- Takes the thread of a bolt that clamps a table leg to its frame; the leg's 4 mm wall is too thin for it.
- Datum: the bolt's axis where it leaves the inner face of the wall.
- Bolt: M12 x 1.75, reaching 11 mm past that face, tightened to a pull of 33 kN.
- Each leg has two such bolts in adjacent walls, 22 and 50 mm below its open upper end. One design must serve both.
- Wall: flat for 22 mm either side of the axis. The walls next to it stand 26 mm from the axis.
- Tools dropped through a bore in the table top pass 13 mm from the wall.
- A catch plate for spatter is fixed underneath, its upper face 67 mm below the leg's end. It is welded to this part's lower end, not to the leg, so this part carries it.
- The joint to the wall must be reached from the open end.
- 2400 a year.

One plate can serve both bolts if it is turned end for end. It runs from 5 mm to 67 mm below the leg's end, so it is 62 mm long, with the hole 17 mm from one end and 45 mm from the other. Either way up, its lower end meets the catch plate, and its upper edge lies just inside the mouth, where a torch can reach it.

The thickness is 10 mm. The bolt then fills the whole thread and stands out by 1 mm, and 33 kN gives roughly 120 MPa of shear in the threads. The plate also stays 3 mm clear of the dropped tools. The 30 mm width leaves 1 mm to the plate on the next wall.

It is laser-cut from S355 and welded in. The hole is drilled and tapped afterwards through the hole in the wall, so the two line up.

CAD program (OpenSCAD, mm):

```openscad
// Backing plate. Lies flat, with its tapped hole at the origin and its short end toward +y.

$fn = 96;

low_bolt = 50;   // below the leg's upper end
high_bolt = 22;  // below the leg's upper end, in the next wall
m12 = 12;
backing_w = 30;
backing_t = 10;
backing_drop = 5;  // welded across the upper edge, just inside the tube's mouth
backing_l = low_bolt + high_bolt - 2 * backing_drop;  // turned end for end, one plate serves either bolt

eps = 0.1;

module plate() {
    difference() {
        translate([-backing_w / 2, high_bolt - backing_drop - backing_l, -backing_t])
            cube([backing_w, backing_l, backing_t]);
        translate([0, 0, -backing_t - eps])
            cylinder(d = m12, h = backing_t + 2 * eps);
    }
}

plate();
```
